We need the top insulating layer of a copper-polishing test wafer, with copper inlaid flush in it. Under it is a 0.5 µm film of radius 148 mm with its own copper; copper that crosses is meant to touch. The pattern must reach radius 147 mm.

Seen from above with the wafer's notch at the top, fields of 25.8 x 32.8 mm repeat, one centred 0.6 mm below the wafer's centre. From a field's lower left corner, in mm, the copper below has:
- contacts at x 0.15 to 1.85 and 2.15 to 3.85, y 3.55 to 5.45, to be carried up to the surface
- a folded test line at x 0.4 to 3.6, y 0.4 to 3.55, which nothing may bridge
- level rows in 4.7 squares centred at (4.8, 19.2) and at x 10.35 and 15.9, y 13.6 and 19.2; and seven rows from x 6.55 to 19.65, which run through 6.1 squares at x 9.6 and 16.6, y 7.3, and the gap between them
- a 3.9 square centred at (21, 19.6), and seven level straps 1.1 wide from x 7.7 to 20.35, spread over y 22.3 to 32.3, for this film's columns and lines to cross
- solid copper to be repeated in this film: a bar in each 4.7 square, at x -2.35 to -1.65, y -0.69 to 2.35 from its centre; a bar in each 6.1 square, at x -2.45 to 0.6, y -3.05 to -2.25 from its centre; a bar at x 3.4 to 5.9, y 15.45 to 16; lines 0.45 wide centred at x 20.8 and 21.7, y 22.3 to 32.3; and alignment marks at x 18.65 to 18.95, y 0.35 to 1.15, and x 19.25 to 19.55, y 0.8 to 1.1

Probes touch each contact twice, digging up to 1 µm each time. It sees slurry, plasma and 400 °C. Quantity: 5,000 a year.

Two probe touches can remove 2 µm of copper. This film is 2.5 µm thick, which with the 0.5 µm below makes contacts of 3.0 µm and leaves 1 µm under the deepest mark.

It is a silicone resin, methyl silsesquioxane, spun on and cured at 400 °C, as hot as the service bake. Trenches are plasma-etched through its full thickness, so copper meets copper at each crossing and no via layer is needed.

Upright columns cross the rows below: six in each small square, ten in each large one. The reticle rules them into 2 µm lines at a 6 µm pitch, shallow enough for their width to fill. Over the folded test line the film is plain.

Borders 0.06 mm wide frame the arrays. Apart from one crossing, they stop at least 0.02 mm short of each other, so by themselves they form no closed copper turn. The one at x 13.1 also crosses the seven rows below in the gap between the large squares, and joins them. The film ends at R147.5, on the layer below, and its copper at R147.2, which leaves a closing wall of 0.3 mm.

The model, in CadQuery:

```python
"""Dielectric.

The origin is the wafer's centre, on the film's underside, with the notch toward +Y.
The figures of one field are measured from that field's lower left corner.
"""

from math import hypot
import cadquery as cq

DIAMETER = 300
RADIUS = DIAMETER / 2
UPPER_FILM = 0.0025  # the thick top level, which bears the probes
RIM = 2  # bare ring round the films
LOWER_R = RADIUS - RIM
UPPER_R = LOWER_R - 0.5
PATTERN_R = UPPER_R - 0.3  # the copper ends inside both films
FIELD_W, FIELD_H = 25.8, 32.8
COLUMNS, ROWS = 13, 11  # with those that only graze the rim
MAP_Y = -0.6  # the middle field's centre
SMALL_AT = [(4.8, 19.2), *((x, y) for x in (10.35, 15.9) for y in (19.2, 13.6))]
SMALL = 4.7
SMALL_COLUMNS = (6, 0.6)
SMALL_BAR = (-2.35, -0.69, -1.65, 2.35)
LARGE_AT = [(x, 7.3) for x in (9.6, 16.6)]
LARGE = 6.1
LARGE_COLUMNS = (10, 0.45)
LARGE_BAR = (-2.45, -3.05, 0.6, -2.25)
COLUMN_AT, COLUMN_SIDE, COLUMN_LINES, COLUMN_BAR = (21, 19.6), 3.9, (5, 0.65), (20, 19.35, 22.95, 19.85)
ROW_AT, ROW_SIDE, ROW_LINES, ROW_BAR = (5.1, 13.9), 4.2, (6, 0.55), (3.4, 15.45, 5.9, 16)
FOOT, HEAD = 22.3, 32.3
LINES_X = {  # by width
    0.04: (7.2, 9.8, 10.6, 12.2, 14.4, 15.1, 16.3, 19.4, 22.4, 22.9),
    0.15: (8, 9, 11.4, 12.9, 13.8, 15.8, 17.3, 18.1, 20.1),
}
HEAVY_X, HEAVY = (20.8, 21.7), 0.45
BANDS = [(5.4, 23.8, 6, HEAD), (6.2, FOOT, 6.8, HEAD), (25.1, FOOT, 25.5, HEAD)]
BROKEN_LINE = [(18.9, bottom, 19.05, top) for bottom, top in ((FOOT, 26.4), (31.2, HEAD))]
MARKS = [(18.65, 0.35, 18.95, 1.15), (19.25, 0.8, 19.55, 1.1)]
TARGETS = [(left, 0.25, right, 1.3) for left, right in ((12.7, 13.4), (13.9, 15), (21.2, 24.2), (24.6, 25.55))]
PADS = [(left, 3.55, left + 1.7, 5.45) for left in (0.15, 2.15)]
BORDER = 0.06
SLIT = 0.02  # a border stops so far short of the next, so that no closed turn forms
LANE_X, LANE_Y = FIELD_W - 0.1, 0.1
START, TOP = -BORDER / 2, FIELD_H + BORDER / 2  # toward the next fields' lanes
ACROSS = [
    (LANE_Y, START, LANE_X), (1.45, 6.4, LANE_X), (3.4, 4, 7.9), (3.8, 6.1, 21.2), (5.4, 20.1, LANE_X),
    (5.7, START, 6.1), (7.6, 3.1, 6.1), (7.8, START, 1.8), (8.9, 20.1, LANE_X), (10.8, 3.1, 20.2), (11.4, 2.6, 7.6),
    (12.5, 18.7, LANE_X), (16.4, 1.8, 25.4), (17.3, 18.7, 24.5), (18.1, 23.4, LANE_X), (22, START, LANE_X),
    (31.9, START, 4.7),
]
UPRIGHT = [
    (1.8, 5.7, 22), (2.6, 5.7, 16.4), (3.2, 7.6, 10.8), (3.7, 5.7, 7.6), (4, LANE_Y, 5.7), (4.7, 7.6, 10.8),
    (4.7, 22, TOP), (5, LANE_Y, 3.4), (6.1, 3.4, 10.8), (6.4, LANE_Y, 3.4), (7.6, 10.8, 16.4, 22),
    (7.9, LANE_Y, 1.45, 3.8), (13.1, 3.8, 10.8, 16.4, 22), (18.7, 10.8, 16.4, 22), (20.1, 3.8, 12.5),
    (21.2, 1.45, 5.4), (21.5, 5.4, 8.9), (21.5, 16.4, 17.3), (22.9, 5.4, 8.9), (23.4, 8.9, 12.5), (23.4, 17.3, 22),
    (24.3, 5.4, 8.9), (24.4, 16.4, 17.3), (25.3, 12.5, 16.4), (LANE_X, START, TOP),
]


def square(centre, side):
    x, y = centre
    return x - side / 2, y - side / 2, x + side / 2, y + side / 2


def columns(box, count, width):
    """Evenly spaced upright boxes that fill a box from side to side."""
    left, bottom, right, top = box
    pitch = (right - left - width) / (count - 1)
    return [(left + k * pitch, bottom, left + k * pitch + width, top) for k in range(count)]


def flipped(box):
    left, bottom, right, top = box
    return bottom, left, top, right


def rows(box, count, width):
    return [flipped(column) for column in columns(flipped(box), count, width)]


def strokes(lines):
    """Upright borders, each from one meeting to the next."""
    short = BORDER / 2 + SLIT
    return [(x - BORDER / 2, start + short, x + BORDER / 2, end - short)
            for x, *stops in lines for start, end in zip(stops, stops[1:])]


def lines(places, width):
    return [(x - width / 2, FOOT, x + width / 2, HEAD) for x in places]


def stacked():
    """The solid copper that both levels have."""
    bars = [(x + left, y + bottom, x + right, y + top)
            for centres, (left, bottom, right, top) in ((SMALL_AT, SMALL_BAR), (LARGE_AT, LARGE_BAR))
            for x, y in centres]
    return bars + [ROW_BAR] + lines(HEAVY_X, HEAVY) + PADS + MARKS


def upper_level():
    # The fine lines in each box of a grating are drawn as the one opening that they fill
    blocks = [columns(square(centre, SMALL), *SMALL_COLUMNS) for centre in SMALL_AT]
    blocks += [columns(square(centre, LARGE), *LARGE_COLUMNS) for centre in LARGE_AT]
    blocks += [columns(square(COLUMN_AT, COLUMN_SIDE), *COLUMN_LINES), rows(square(ROW_AT, ROW_SIDE), *ROW_LINES)]
    blocks += [lines(places, width) for width, places in LINES_X.items()] + [BANDS, BROKEN_LINE]
    borders = strokes(UPRIGHT) + [flipped(box) for box in strokes(ACROSS)]
    return stacked() + [COLUMN_BAR] + TARGETS + borders + [box for boxes in blocks for box in boxes]


def fields(radius):
    """The lower left corner of each exposure that reaches the film."""
    centres = [((i - (COLUMNS - 1) / 2) * FIELD_W, (j - (ROWS - 1) / 2) * FIELD_H + MAP_Y)
               for i in range(COLUMNS) for j in range(ROWS)]
    return [(x - FIELD_W / 2, y - FIELD_H / 2) for x, y in centres
            if hypot(max(abs(x) - FIELD_W / 2, 0), max(abs(y) - FIELD_H / 2, 0)) < radius]


def rectangle(x0, y0, x1, y1):
    corners = [(x0, y0, 0), (x1, y0, 0), (x1, y1, 0), (x0, y1, 0)]
    return cq.Face.makeFromWires(cq.Wire.makePolygon([cq.Vector(*c) for c in corners], close=True))


def disc(x, y, radius):
    return cq.Face.makeFromWires(cq.Wire.makeCircle(radius, cq.Vector(x, y, 0), cq.Vector(0, 0, 1)))


def film(radius, thickness, figures):
    """A film with the field's trenches stepped over it; they run out at the rim."""
    first, *others = [rectangle(*box) for box in figures]
    trenches = [(face, face.outerWire(), [v.toTuple() for v in face.Vertices()])
                for face in first.fuse(*others).clean().Faces()]
    frame, lands = rectangle(0, 0, FIELD_W, FIELD_H), []
    for x, y in fields(radius):
        land = frame.intersect(disc(-x, -y, radius)).clean().Faces()[0]
        exposed, openings = disc(-x, -y, PATTERN_R), []
        for face, outline, corners in trenches:
            inside = [hypot(x + u, y + v) < PATTERN_R for u, v, _ in corners]
            if all(inside):
                openings.append(outline)
            elif any(inside):
                openings += face.intersect(exposed).clean().Wires()
        profile = cq.Face.makeFromWires(land.outerWire(), openings).moved(cq.Location(cq.Vector(x, y, 0)))
        lands.append(cq.Solid.extrudeLinear(profile, cq.Vector(0, 0, thickness)))
    # each field keeps a face of its own
    return lands[0].fuse(*lands[1:], glue=True)


result = cq.Workplane(obj=film(UPPER_R, UPPER_FILM, upper_level()))
```
